Two beams carry the arms' bending across the body of a 68 kg spraying quadcopter, so 4,000 are needed a year. Measured from the beam's middle, each end enters a corner block from 118 to 178 mm out, between machined lands 30.4 mm apart across and 44.6 mm in height, and vertical M5 bolts pass through block and beam at 131 and 165 mm; at 85 mm another M5 bolt each side clamps a deck on top and a plate underneath, 45 mm apart. Full rotor thrust bends the beam by 227 N·m at the 85 mm bolts, a proof load by half as much again, and pesticide and wash water reach it.

Bending and two flat clamping faces suggest a box section: 30 × 45 × 2.5 mm in 6061-T6, sawn to 356 mm and anodised against the spray. Beside the 85 mm holes the section modulus is about 3,200 mm³, so 227 N·m gives 71 MPa and the proof load 107, well under the alloy's yield of some 240.

Bolts would squeeze a hollow beam, so every hole is 8.1 mm, for an 8 mm spacer glued through both walls. An extruded height varies by more than the 0.1 mm of play that I want in the blocks. The ends are therefore milled to 44.5 mm, from 121 mm outward, just inside the blocks' mouths. The width stays as extruded, with 0.4 mm of play.

CAD program (CadQuery, mm):

```python
"""Crossbeam."""

import cadquery as cq

BEAM_W, BEAM_H, BEAM_WALL, BEAM_R = 30, 45, 2.5, 3.5
BEAM_END_H, BEAM_END_IN, BEAM_CUT_D = 44.5, 3, 16  # the ends are milled to this height, from just inside the sockets' mouths
CROSS_END = 178
CROSS_MOUTH = 118
CROSS_BOLTS = (131, 165)
DECK_BOLT = 85
SPACER_HOLE = 8.1
CROSS_HOLES = (DECK_BOLT, *CROSS_BOLTS)
half_length = CROSS_END
mouth = CROSS_MOUTH
holes = CROSS_HOLES

flat_from = mouth + BEAM_END_IN
bore = (
    cq.Workplane("XY")
    .box(2 * half_length, BEAM_W - 2 * BEAM_WALL, BEAM_H - 2 * BEAM_WALL)
    .edges("|X")
    .fillet(BEAM_R - BEAM_WALL)
)
end_cuts = (
    cq.Workplane("XZ")
    .rarray(2 * half_length, BEAM_END_H + BEAM_CUT_D, 2, 2)
    .slot2D(2 * (half_length - flat_from) + BEAM_CUT_D, BEAM_CUT_D)
    .extrude(BEAM_W, both=True)
)
bolt_holes = (
    cq.Workplane("XY")
    .pushPoints([(side * x, 0) for x in holes for side in (1, -1)])
    .circle(SPACER_HOLE / 2)
    .extrude(BEAM_H, both=True)
)
tube = (
    cq.Workplane("XY")
    .box(2 * half_length, BEAM_W, BEAM_H)
    .edges("|X")
    .fillet(BEAM_R)
    .cut(bore)
    .cut(end_cuts)
    .cut(bolt_holes)
)

result = tube
```
